- Joins a front rail to the rear bus of an inverter: 450 A, up to 750 V. There is one for each pole.
- Datum: the rail's inner contact face x 0, inwards positive; the rail's screws y 0, rear positive; z 0 midway between the screws.
- Rail: two M6 screws at z ±11, driven from outside. The rail has slots that allow 1.5 mm either way along y.
- Bus tab: its front contact face is at y 197, with M6 screws at x 25.6, z ±11, driven from the rear.
- Earthed steel wall at x -10.5, with a screw collar standing 1.4 mm out of it. An earthed plate edge is at x 14.6. Keep 8 mm to both.
- The other pole's link is centred 65 mm away in z, and its rail comes to within 35 mm of this link's centre. Its bus plate begins at x 47.6, between insulating films that begin at x 37.6. Keep 10 mm to the other pole, and stay clear of the films.
- 3,000 a year.

The rail's contact face and the bus's are at right angles, so the link is an L: a long leg running back beside the wall and a short foot turned inwards under the bus tab. One fold is enough.

At 40 wide and 3.42 thick it has 137 mm², 3.3 A/mm² at 450 A, and leaves 25 mm to the other pole's link and 15 to its rail. The foot ends 1 mm before the films and 11 mm before the other pole's plate. The leg keeps 10.5 mm to the wall, 9.1 to the collar and 11.2 to the plate edge.

Screws arrive from outside and from the rear, and the far sides are closed in. So all four joints use M6 nuts pressed into 8.7 mm holes, on the side away from the contact face. Both contact faces stay flat. I don't need slots here, because the rail's take up the folding tolerance.

It is copper, laser cut, folded, deburred and nickel plated; at this size it goes through the tumbler.

The model, in CadQuery:

```python
"""Link bar, drawn at its x and y in the inverter, but about z 0: the brief's datum lies at x -232.58, y -31, z 0."""

import cadquery as cq

CU = 3.42
CLINCH = {4: (5.4, 7.9, 2, 0.9), 5: (6.4, 8.7, 2, 0.9), 6: (8.7, 11, 4, 0.9),   # PEM type S: hole, body, height, shank length
          8: (10.5, 12.7, 5.5, 1.4), 10: (14, 17.4, 7.5, 2.2), 12: (17, 20.6, 8.5, 3)}   # M10 keeps 13.5 from an edge, M12 16
RAIL_LEFT = -236
TRAY_Y = 28
CAN_L = 130
CAN_POST = 6
CAN_SEAT_H = 2
CAN_Y = TRAY_Y + CAN_SEAT_H
BUS_Y = CAN_Y + CAN_L + CAN_POST                 # the plane of all terminals
BUS_HALF = 185
CREEPAGE = 10                                    # over the film from one pole to the other
TERMINAL_PITCH = 22
LINK_W = 40
LINK_SCREW_Y = -31
LINK_SCREW_X = -207


def pair(at, z):
    return [(at, z + s * TERMINAL_PITCH / 2) for s in (-1, 1)]


def pierce(plane, origin, points, d):
    return cq.Workplane(plane, origin=origin).pushPoints(points).circle(d / 2).extrude(4, both=True)


x, y = RAIL_LEFT + 1.5 * CU, BUS_Y - CU / 2
foot, end = LINK_SCREW_Y - 10, -BUS_HALF - CREEPAGE - 1
outer = (x - CU / 2, y + CU / 2)
inner = (x + CU / 2, y - CU / 2)

link = (
    cq.Workplane("XY")
    .polyline([(outer[0], foot), outer, (end, outer[1]), (end, inner[1]), inner, (inner[0], foot)])
    .close()
    .extrude(LINK_W / 2, both=True)
)
link = link.edges(cq.selectors.NearestToPointSelector((*outer, 0))).fillet(2 * CU)
link = link.edges(cq.selectors.NearestToPointSelector((*inner, 0))).fillet(CU)
link = link.cut(pierce("YZ", (x, 0, 0), pair(LINK_SCREW_Y, 0), CLINCH[6][0]))
link = link.cut(pierce("XZ", (0, y, 0), pair(LINK_SCREW_X, 0), CLINCH[6][0]))

result = link
```
